Sand gets into the gap between the fixed and turning parts of our flooded thruster motors. I want a replaceable ring that covers the gap.

Heights are from the face that the motor is screwed down on, which is 35 mm across. It is a rim 2 mm wide, slotted for the motor's lead, with a 9 mm boss inside it at each of the three screws. The motor's foot is 29.2 mm in diameter up to 1 mm, then 31.28 mm up to 5 mm; the screws pull that step toward the face. The rotor, 31 mm in diameter and coated in epoxy, begins at 6 mm and turns at up to 3,000 rpm either way. The propeller's hub, 35 mm outside, begins at 9.5 mm and turns with it.

The ring is always wet, in fresh or salt water, and may touch the rotor now and then. It must not work loose over the years. 16,000 a year.

The ring stands on the fixed foot and overlaps the rotor by 3 mm. Its 31.2 mm bore leaves 0.1 mm all round the rotor, too little for most sand. A gap that fine calls for turning, so it is finished from acetal tube in one chucking. Acetal takes up little water and can rub on the epoxy without lubrication.

The same bore is a light press on the 31.28 mm foot, but 0.08 mm is only a quarter of a percent, and swelling could release it. So a lip 1.05 mm thick, bored 29.4 mm, reaches in under the foot's step, where the motor's screws pinch it. A 1 mm lip only fills the gap, as the step is also 1 mm up: the foot lands on the face without squeezing it, and a lip turned slightly thin is loose. The lip's thickness is held within 0.03 mm, and I ask the designer of the motor's foot to hold its step to 1 mm within 0.01 mm, so that the screws squeeze the lip by 0.01 to 0.09 mm before the foot lands.

The outside is 35 mm, flush with the seat below and the hub above. The ring ends at 9 mm, 0.5 mm short of the turning hub. Its upper edges are broken by 0.3 mm.

CAD program (build123d, mm):

```python
"""Wear ring. The face that the motor is screwed down on is at z = 22, and z runs toward the propeller."""

from build123d import *

POD_R = 17.5
SEAT_Z = 22
RING_BORE, RING_Z = 31.2, 31  # 0.1 of radial clearance on the rotor keeps sand out
RING_LIP_D, RING_LIP_Z = 29.4, 23.05  # a lip under the foot's step, 0.05 thicker than the step is high, for the motor screws to pinch


def turned(profile):
    """A solid of revolution about z. A point (r, z, radius) is reached by an arc; a positive radius turns left."""
    with BuildPart() as part:
        with BuildSketch(Plane.XZ):
            with BuildLine():
                for a, b in zip(profile, [*profile[1:], profile[0]]):
                    if len(b) > 2:
                        RadiusArc(a[:2], b[:2], -b[2])
                    else:
                        Line(a[:2], b)
            make_face()
        revolve(axis=Axis.Z)
    return part.part


RING_INSIDE = [(RING_BORE / 2 + 0.3, RING_Z), (RING_BORE / 2, RING_Z - 0.3), (RING_BORE / 2, RING_LIP_Z), (RING_LIP_D / 2, RING_LIP_Z)]

with BuildPart() as part:
    add(turned([(RING_LIP_D / 2, SEAT_Z), (POD_R, SEAT_Z), (POD_R, RING_Z - 0.3), (POD_R - 0.3, RING_Z), *RING_INSIDE]))

result = part.part
```
